A robot's knee is driven by a flat steel rod with an eye at each end. Each eye turns on a short journal, and something must stop it from sliding off.

- Journal: 14 mm diameter, 6.6 mm long from its shoulder. Its end is flat, with a central M3 thread whose mouth is countersunk to 4.2 mm.
- Rod: 6 mm thick, its eye 26 mm across, lined by a bush of 14 mm bore and 16 mm outside diameter. It must keep turning freely.
- A fixed plate lies 1.9 mm beyond the journal's end, and the joint sweeps past it; nothing may touch.
- The rod's working force, up to 8.6 kN, goes crosswise into the journal. Only chance side forces reach this part.
- It has to come off for service.

Two joints per leg make 200 pieces a year.

Only 1.9 mm is free beyond the journal, so the keeper is a flat disc 1.5 mm thick with its screw sunk flush, which leaves 0.4 mm to the fixed plate. It is laser-cut from stainless 304 sheet and then countersunk.

The disc is 20 mm across. That covers the 16 mm bush and 2 mm of the rod around it, so neither can walk off. It clamps on the journal's end, not on the rod: the journal is 6.6 mm long and the rod 6 mm thick, so the eye keeps 0.6 mm of play.

A countersunk M3 head is about 1.9 mm deep, more than the disc. The hole is therefore 4.2 mm wide at the back, and the head's cone runs on into the journal's countersunk mouth.

The model, in CadQuery:

```python
"""Rod keeper."""

import cadquery as cq

SUNK_HEAD = 2.24  # ISO 10642: head diameter over thread diameter
KEEPER_D = 20
KEEPER_T = 1.5

keeper = (
    cq.Workplane("XY")
    .circle(KEEPER_D / 2)
    .extrude(-KEEPER_T)
    .faces(">Z")
    .workplane(origin=(0, 0, 0))
    .cskHole(4.2, SUNK_HEAD * 3, 90)
)

result = keeper
```
